Seal a removable connector panel against the machined rear face of a cast-iron box, which is splashed with coolant and oil but holds no pressure. From a datum on the box's vertical centre line, the flat face reaches 170 mm to each side and 95 mm up and down. Its opening reaches 144 mm to each side, 67 up and 63 down, with 12 mm corner radii. The panel is 4.8 mm steel, held by ten M6 screws: at 52 and 156 mm to each side, both 80 up and 76 down, and at 156 mm to each side, 2 up. It comes off for service. We build 1,500 boxes a year, with one seal in each.

Oil and coolant point to NBR. A flat sheet seals the whole face at once and needs no groove in the casting, and a steel-rule die cuts outline, opening and holes in one stroke.

The outline is 336 by 181 mm, just inside the box's face. The opening matches the box's, so no rubber hangs into the way of the connectors. That leaves a frame 24 to 26 mm wide. The 6.6 mm holes run close to its middle, with at least 8.7 mm of rubber on either side of each.

The sheet is 2 mm thick and is meant to be squeezed to 1.6, or 20%. That takes up small errors in a 4.8 mm panel between screws up to 104 mm apart.

CAD program (CadQuery, mm):

```python
"""Panel gasket."""

import cadquery as cq

CLEARANCE = {6: 6.6}
GASKET = 2
PANEL, MOUTH = (-168, 168, -88, 93, 12), (-144, 144, -63, 67, 12)
PANEL_SCREWS = [(x, y) for x in (-156, -52, 52, 156) for y in (-76, 80)] + [(-156, 2), (156, 2)]


def oblong(x0, x1, y0, y1, r):
    """A plate of the gasket's thickness with rounded corners."""
    return (
        cq.Workplane("XY")
        .center((x0 + x1) / 2, (y0 + y1) / 2)
        .rect(x1 - x0, y1 - y0)
        .extrude(GASKET)
        .edges("|Z")
        .fillet(r)
    )


holes = cq.Workplane("XY").pushPoints(PANEL_SCREWS).circle(CLEARANCE[6] / 2).extrude(GASKET)

result = oblong(*PANEL).cut(oblong(*MOUTH)).cut(holes)
```
